Beside a belt washer, a small worm gearmotor drives the wash roller above it by chain. It stands on a shelf on the washer's side plate, which is 10 mm stainless steel.

- The gearbox's centre is 108 mm out from the plate. Its feet take four M6 studs, 56 mm apart outward and 70 mm along the plate.
- The studs pass through the shelf with nuts above and below, to set the chain's tension.
- Gearmotor mass 7.2 kg.
- The chain pulls upward, 14° off the vertical, 38 mm out from the plate: 930 N in normal work, 1,390 N at peak.
- A chain guard, 92 mm wide, ends about 5 mm above the shelf, which has to close it below. The guard leans with the chain, so along the plate its lower end reaches 62 mm from the gearbox's centre on the side away from the lean, and 32 mm on the other.
- Solvent splashes it.
- 25 a year.

The chain, not the motor's weight, loads this shelf. It pulls up close to the plate, while the studs hold the gearbox further out, so the hardest bending is at the inner row of studs, 80 mm out. At peak that is 1,390 × 0.042 m, plus 2 Nm from the weight, or about 60 Nm.

A flat plate is enough. I cut it by laser from 6 mm 304, which welds to the side plate and stands the solvent. At the inner studs about 111 mm of width is left beside the holes, a section modulus of about 670 mm³, so the stress is 90 MPa.

The shelf reaches 152 mm out, 16 mm past the outer studs, and its free corners are rounded to 8 mm. It is 130 mm wide at the weld and 120 mm at the outside. Apart from four 6.6 mm holes it is closed, so fingers cannot reach the chain from below.

CAD program (OpenSCAD, mm):

```openscad
/* Motor shelf.

The origin lies on its underside, below the gearbox's centre. x leads out from the side plate, whose face is at x = -108;
y runs along the plate, away from the side to which the chain leans; z is up. */

$fn = 96;

WALL_T = 10;
WASH_X = 340;
WASH_OUT = WASH_X + WALL_T;
WORM_X = 458;
WORM_BOLTS = [56, 70];
WORM_SHELF_T = 6;
CLEAR_6 = 6.6;
SIDES = [1, -1];
eps = 0.01;

WORM_HOLES = [for (a = SIDES, b = SIDES) [a * WORM_BOLTS[0] / 2, b * WORM_BOLTS[1] / 2]];

root = WASH_OUT - WORM_X;
corner_r = 8;

// The shelf's face: sharp corners at the root, rounded ones at the free end.
module outline() {
    hull() {
        offset(r = corner_r) offset(delta = -corner_r)
            polygon([[root, -60], [44, -60], [44, 60], [root, 70]]);
        polygon([[root, -60], [0, 0], [root, 70]]);
    }
}

// Holes through a sheet that lies on z = 0.
module pierce(d, points, t) {
    for (p = points)
        translate([p[0], p[1], -eps])
            cylinder(d = d, h = t + 2 * eps);
}

difference() {
    linear_extrude(WORM_SHELF_T) outline();
    pierce(CLEAR_6, WORM_HOLES, WORM_SHELF_T);
}
```
